At each front corner of an open freezer rack, one upright ties three decks together; with two a rack, that makes 2,000 a year. Heights count from the freezer shelf, and depths from the rack's front edge. The decks' side flanges are 0.8 mm stainless 304 with flush outer faces, and the upright is welded against them. They stand at 0 to 14, 79.1 to 93.1 and 145 to 159 mm. The upright may stand out 2 mm from these faces and must not touch the shelf. An open drawer puts up to 52 N on the middle deck's front edge, shared by two uprights, and the rack is carried and knocked sideways. It is washed, autoclaved at 121 °C and kept at −80 °C.

Strength hardly matters here: 26 N on a strip of 24 × 0.8 mm is 1.4 MPa. The welds set the width. Each flange gets two spots, 14 mm apart in depth and 4 mm in height, so that the pair resists twisting when the rack is pushed sideways. At 24 mm wide, 5 mm of metal is left beyond each spot's middle.

I take 0.8 mm stainless 304, the same sheet as the flanges, so both sides of a weld heat alike and nothing rusts. It stands out only 0.8 mm of the 2 mm allowed. The height of 157 mm leaves 1 mm free at each end, so the strip never stands on the shelf. Corners are rounded to 2 mm for the hands that carry the rack. A laser cuts the strip flat, with no bends and no tool to pay for.

The part in CadQuery (millimetres):

```python
"""Post. Origin: middle of the outer face, 79.5 mm above the shelf and 12 mm behind the rack's front edge; x points out of the rack, z up."""

import cadquery as cq

T = 0.8  # gauge of upright and decks
CORNER = 2
SPOT_D, SPOT_DEPTH = 2, 0.1  # dent that a spot weld leaves; the laser marks its place
HEIGHT = 159
LEVELS = 2
LEVEL = (HEIGHT - T) / LEVELS
POST_W, POST_H = 24, 157
LAP = 8  # from a deck's web to the middle of its welds
LAPS = [z - HEIGHT / 2 for z in (LAP, LEVEL + LAP, HEIGHT - LAP)]  # from half height
POST_SPOTS = 14
SPOT_DROP = 4


def lap_spots(y, pitch):
    """The welds of an upright to the three decks."""
    return [(y + way * pitch / 2, z - way * SPOT_DROP / 2) for z in LAPS for way in (-1, 1)]


post = cq.Workplane("YZ").rect(POST_W, POST_H).extrude(-T).edges("|X").fillet(CORNER)
spots = (
    cq.Workplane("YZ")
    .pushPoints(lap_spots(0, POST_SPOTS))
    .circle(SPOT_D / 2)
    .extrude(-SPOT_DEPTH)
)

result = post.cut(spots)
```
